Between two stages of a micro servo's gear train sits a gear that spins free, at up to about 1,100 rpm, on a 1.3 mm steel shaft which itself turns slowly with the output. With z from its underside, it rests on a 1.9 mm bush at z -0.08 and has a thrust ring of 2.0 mm diameter above it at z 3.0. Its mates share an axis 6.0 mm away: a 12-tooth pinion (module 0.222, 17.5°, shift +0.45, tip radius 1.66, up to z 0.92) drives it at 3.5:1 with 5 N, and it drives a 35-tooth wheel (module 0.267, 20°, shift -0.35, tip radius 4.83, z 1.0 to 2.8) at 3.5:1 with 17 N; the case wall stands 4.9 mm from the shaft, the air may be damp, and 300,000 are needed a year.

Two ratios of 3.5 give 42 teeth on the wheel and 10 on the pinion, moulded together in PBT-GF30 so that damp doesn't soften them.

The shaft is thick for so small a pinion. Between the 1.32 mm bore and the tooth roots only 0.45 mm of rim remains, too thin for our moulds to fill. The bore is therefore cored small, then drilled and reamed. That costs an extra operation, but it also holds the play on the shaft to 0.02 mm.

The wheel is 0.8 mm thick, enough for 5 N, and leaves 0.2 mm under the next wheel, which overlaps it. The pinion runs on to z 2.92, which gives 0.16 mm of end float in all between bush and thrust ring.

Tooth tips reach 4.78 mm radius, about 0.1 mm from the wall. Three gate scars lie in dimples 0.3 mm deep, outside the bush's face.

The part in CadQuery (millimetres):

```python
"""Second gear."""

import math
import cadquery as cq

UPPER_SEAM = 14.5
OUTPUT_X, PIN_X = -6.0, 0.0
WELL_DEEP = 0.2


class Gear:
    def __init__(self, module, teeth, pressure_angle, shift, root_r, foot_r, tip_r):
        self.module = module
        self.teeth = teeth
        self.pressure_angle = pressure_angle
        self.shift = shift
        self.root_r = root_r
        self.foot_r = foot_r
        self.tip_r = tip_r


def stage(centres, counts, pressure_angle, shift, pinion_radii, wheel_radii):
    """A pinion and its wheel, shifted by the same amount outward and inward."""
    module = 2 * centres / sum(counts)
    return Gear(module, counts[0], pressure_angle, shift, *pinion_radii), Gear(module, counts[1], pressure_angle, -shift, *wheel_radii)


FIRST_PINION, SECOND_WHEEL = stage(PIN_X - OUTPUT_X, (12, 42), 17.5, 0.45, (1.15, 1.26, 1.66), (4.28, 4.44, 4.78))
SECOND_PINION, THIRD_WHEEL = stage(PIN_X - OUTPUT_X, (10, 35), 20, 0.35, (1.115, 1.21, 1.69), (4.25, 4.4, 4.83))
THINNING = 0.08  # each tooth is thinned by this share of the module for backlash
FIRST_FACE = 0.8
SECOND_FACE = 0.8
THIRD_FACE = 1.8
WHEEL_GAP, END_FLOAT, BORE_PLAY, BORE_CHAMFER = 0.2, 0.08, 0.02, 0.1
GATES = 3
WHEEL_GATE_R = 2.0
DIMPLE_D = 1.0
DIMPLE_DEEP = 0.3
FIRST_Z = UPPER_SEAM - WELL_DEEP + WHEEL_GAP
SECOND_Z = FIRST_Z + FIRST_FACE + WHEEL_GAP
THIRD_Z = SECOND_Z + SECOND_FACE + WHEEL_GAP
OUTPUT_Z = THIRD_Z + THIRD_FACE + WHEEL_GAP
POT_SHAFT_D = 1.3


def polar(radius, degrees):
    return radius * math.cos(math.radians(degrees)), radius * math.sin(math.radians(degrees))


def teeth(gear):
    """An involute gear with rounded roots and a tooth on +x."""
    pressure = math.radians(gear.pressure_angle)
    base_r = gear.module * gear.teeth / 2 * math.cos(pressure)
    foot_r, step = gear.foot_r, 360 / gear.teeth

    def half_angle(radius):
        roll = math.acos(min(base_r / radius, 1))
        at_pitch = (math.pi / 2 + 2 * gear.shift * math.tan(pressure) - THINNING) / gear.teeth
        return math.degrees(at_pitch + math.tan(pressure) - pressure - math.tan(roll) + roll)

    start_r = max(base_r, foot_r)
    radii = [start_r + (gear.tip_r - start_r) * share for share in (0, 0.15, 0.4, 0.7, 1)]
    outline = cq.Workplane("XY").moveTo(*polar(foot_r, -half_angle(foot_r)))
    for middle in (k * step for k in range(gear.teeth)):
        rising, falling = [[polar(r, middle + side * half_angle(r)) for r in radii] for side in (-1, 1)]
        falling.reverse()
        if foot_r < start_r:
            outline = outline.lineTo(*rising[0])
        outline = (
            outline.spline(rising[1:], includeCurrent=True)
            .threePointArc(polar(gear.tip_r, middle), falling[0])
            .spline(falling[1:], includeCurrent=True)
        )
        if foot_r < start_r:
            outline = outline.lineTo(*polar(foot_r, middle + half_angle(foot_r)))
        outline = outline.threePointArc(
            polar(gear.root_r, middle + step / 2), polar(foot_r, middle + step - half_angle(foot_r))
        )
    return outline.close()


wheel = SECOND_WHEEL
face = SECOND_FACE
pinion = SECOND_PINION
high = OUTPUT_Z - END_FLOAT - SECOND_Z
bore_d = POT_SHAFT_D + BORE_PLAY

dimples = (
    cq.Workplane("XY")
    .polarArray(WHEEL_GATE_R, 0, 360, GATES)
    .circle(DIMPLE_D / 2)
    .extrude(DIMPLE_DEEP)
)

result = (
    teeth(wheel)
    .extrude(face)
    .union(teeth(pinion).extrude(high))
    .cut(cq.Workplane("XY").circle(bore_d / 2).extrude(high))
    .edges(cq.selectors.NearestToPointSelector((0, 0, 0)))
    .chamfer(BORE_CHAMFER)
    .cut(dimples)
)
```
